The body of a robot's laser welding head holds the optics in line. Datum: the mirror's centre, on the vertical beam axis.

- Fibre head, 14 mm across, on a line 27° above level, tip 14 from the mirror, back end at 66. Beam 10 mm.
- Beside it, two M5 water nipples, 11 long; the water cools its seat.
- Fibre and water leave through an M32×1.5 gland on that line, at most 105 out.
- Mirror drive, 20 wide and 31 deep, from 49 above to 14 below; two M3 screws, 9 and 27 above.
- Two glass drawers, 28 × 11 and 30 deep, 23 and 38 below, opposite the fibre, not interchangeable; M3 screws at ±11, 13.5 and 47.5 below.
- Nozzle barrel, M18×1, at 59 below; wire bracket's 3 mm pin, 15 off axis; gas inlet M5 above.
- Robot bracket: two M5, 63 and 78 above.
- Light, clean inside, 300 a year.

Every optical seat must keep its place to the others, so the body is one piece. I mill it from 6061 plate, half from each side. The aluminium also carries heat from the fibre's seat to the water.

The trunk is 36 mm square and 147 long. The handle leaves it at 27° and ends 100 mm from the mirror. It is 38 mm wide, which just holds the M32 gland thread: 2 mm remain at the 36 mm thickness. The 2.5 mm chamfer of the other edges would leave only 31 mm at the end face, and the thread would break out there by 0.5 mm on both sides. So the two end edges have no chamfer and are only deburred; this keeps the 2 mm up to the mouth.

A pocket in the handle, from 44 to 91 mm out, takes the back of the fibre head and the nipples, so nothing rigid stands out of its end except the gland. The water runs in drilled ways beside the seat, joined by a cross drilling with a plug.

The drawer slots leave a 4 mm web between them. One side of each leans by 1.2 mm, a different side in each slot, so a drawer fits only its own and only one way up.

The model, in CadQuery:

```python
"""Head body. The origin is on the beam axis, 121 above the mirror's centre; z is up, and the fibre is on the +x side."""

import math
import cadquery as cq

pitches = {3: 0.5, 4: 0.7, 5: 0.8}
tap_drills = {3: 2.5, 4: 3.3, 5: 4.2}

head_half, head_top, head_bottom, head_chamfer = 18, -33, -180, 2.5
mirror_z, handle_angle, handle_half, handle_long = -121, 27, 19, 100
root_r = 6.5
beam_bore = 14
drawer_z, drawer_slot = (-144, -159), (28, 11, 30)  # wide, high, deep
drawer_hands = (1, -1)
drawer_lean = 1.2
drawer_r = 3.2
slot_lead_in = 0.5
plug_d = 14
plug_tip = 14
handle_room_start, handle_room_half, handle_end_wall = 44, 15.5, 9
pocket_r = 5.2
water_ports = [(-10.5, -6), (-10.5, 6)]
water_cross = 33
wobble_low, wobble_high, wobble_wide, wobble_wall = -135, -72, 20, 5
bracket_dowel_point = (-11, -10)

c, s = math.cos(math.radians(handle_angle)), math.sin(math.radians(handle_angle))


def on_handle(along, across=0, y=0):
    return along * c - across * s, y, mirror_z + along * s + across * c


def handle_root(side):
    """Where a side of the handle meets the head."""
    across = side * handle_half
    return on_handle((head_half + across * s) / c, across)


def drilled(at, d, depth, points=((0, 0),), point=140, wide=0, wide_depth=0):
    """Drilled holes that go down from z = 0 of their place, wider at the mouth if asked; a point of 180 degrees is a flat bottom."""
    tip = d / 2 / math.tan(math.radians(point / 2))
    mouth = [(wide / 2, 1), (wide / 2, -wide_depth), (d / 2, -wide_depth)] if wide else [(d / 2, 1)]
    tool = (
        cq.Workplane("XZ")
        .polyline([(0, 1), *mouth, (d / 2, -depth), (0, -depth - tip)])
        .close()
        .revolve(360, (0, 0, 0), (0, 1, 0))
        .val()
    )
    return cq.Workplane(at).pushPoints(points).eachpoint(lambda loc: tool.moved(loc), True)


def tapped(at, size, depth, points=((0, 0),), pitch=0, drill_depth=0, point=140):
    core = size - pitch if pitch else tap_drills[size]
    pitch = pitch or pitches[size]
    return drilled(at, core, drill_depth or depth + 2.5 * pitch, points, point, size, depth)


at_back = cq.Plane((0, head_half, 0), (1, 0, 0), (0, 1, 0))
at_bottom = cq.Plane((0, 0, head_bottom), (1, 0, 0), (0, 0, -1))
at_handle = cq.Plane(on_handle(handle_long), (0, 1, 0), (c, 0, s))
at_plug_seat = cq.Plane(on_handle(handle_room_start), (0, 1, 0), (c, 0, s))
at_plug_lock = cq.Plane(on_handle(34, 0, head_half), (1, 0, 0), (0, 1, 0))
at_water_cross = cq.Plane(on_handle(water_cross, -handle_half, water_ports[0][0]), (0, 1, 0), (s, 0, -c))
at_gas = cq.Plane((0, head_half, -169.5), (1, 0, 0), (0, 1, 0))
drawer_places = [cq.Plane((-head_half, 0, z), (0, -1, 0), (-1, 0, 0)) for z in drawer_z]

head_outline = [
    (-head_half, head_bottom),
    (head_half, head_bottom),
    handle_root(-1)[::2],
    on_handle(handle_long, -handle_half)[::2],
    on_handle(handle_long, handle_half)[::2],
    handle_root(1)[::2],
    (head_half, head_top),
    (-head_half, head_top),
]

# head blank
part = (
    cq.Workplane("XZ")
    .polyline(head_outline)
    .close()
    .extrude(head_half, both=True)
    .edges(cq.selectors.BoxSelector((head_half - 1, -1, -140), (head_half + 1, 1, -80)))
    .fillet(root_r)
    .faces("|Y")
    .edges("not >X")
    .chamfer(head_chamfer)  # the handle's two end edges are only deburred: the gland's thread needs the full thickness
)

# wobble pocket
part = part.cut(
    cq.Workplane("XZ", origin=(0, head_half, 0))
    .center(0, (wobble_low + wobble_high) / 2)
    .rect(wobble_wide, wobble_high - wobble_low)
    .extrude(2 * head_half - wobble_wall)
    .edges("|Y")
    .fillet(pocket_r)
)

# wobble holes
part = part.cut(
    cq.Workplane("XZ", origin=(0, wobble_wall - head_half + 1, 0))
    .pushPoints([(0, -94), (0, -112)])
    .circle(3.4 / 2)
    .extrude(wobble_wall + 2)
)

# handle pocket
handle_room_end = handle_long - handle_end_wall
part = part.cut(
    cq.Workplane(cq.Plane((0, head_half, mirror_z), (c, 0, s), (0, -1, 0)))
    .center((handle_room_start + handle_room_end) / 2, 0)
    .rect(handle_room_end - handle_room_start, 2 * handle_room_half)
    .extrude(head_half + handle_room_half)
    .edges("|Y")
    .fillet(pocket_r)
)

# bracket dowel, reamed
at_dowel = cq.Plane((*bracket_dowel_point, head_bottom), (1, 0, 0), (0, 0, -1))
part = part.cut(drilled(at_dowel, 2.8, 5.5, wide=3, wide_depth=4))

# bracket screws
part = part.cut(tapped(at_back, 5, 8 + 1.6 * pitches[5], [(0, 43), (0, 58)]))

# gas inlet
part = part.cut(tapped(at_gas, 5, 6, drill_depth=14))

# beam way and barrel thread
part = part.cut(drilled(at_bottom, beam_bore, mirror_z - head_bottom))
part = part.cut(tapped(at_bottom, 18, 9.5, pitch=1, drill_depth=11, point=180))

# drawer screws
for at, hand in zip(drawer_places, drawer_hands):
    part = part.cut(tapped(at, 3, 5 + 1.6 * pitches[3], [(x, 9.5 * hand) for x in (-11, 11)]))

# gland thread
part = part.cut(tapped(at_handle, 32, handle_end_wall + 6, pitch=1.5, point=180))

# collimator way, plug seat and plug lock
part = part.cut(drilled(at_plug_seat, plug_d - 2, handle_room_start))
part = part.cut(drilled(at_plug_seat, plug_d, handle_room_start - plug_tip, point=180))
part = part.cut(tapped(at_plug_lock, 4, 13))

# water ports and water cross way
part = part.cut(tapped(at_plug_seat, 5, 6, water_ports, drill_depth=handle_room_start - water_cross + 2, point=118))
part = part.cut(tapped(at_water_cross, 4, 9, drill_depth=handle_half + water_ports[1][1], point=118))


def slot_corners(hand):
    """One side leans, a different one in each slot: a drawer fits only its own, and only the right way up."""
    wide, high, _ = drawer_slot
    x1, y1 = wide / 2 - drawer_r, high / 2 - drawer_r
    return [(x - hand * drawer_lean * (y < 0 < hand * x), y) for x, y in [(-x1, -y1), (x1, -y1), (x1, y1), (-x1, y1)]]


for at, hand in zip(drawer_places, drawer_hands):
    part = part.cut(
        cq.Workplane(at).polyline(slot_corners(hand)).close().offset2D(drawer_r).extrude(-drawer_slot[2])
    )

# lead-in of the drawer slots
part = part.edges(
    cq.selectors.BoxSelector((-head_half - 0.1, -14.2, -165), (-head_half + 0.1, 14.2, -138))
).chamfer(slot_lead_in)

result = part
```
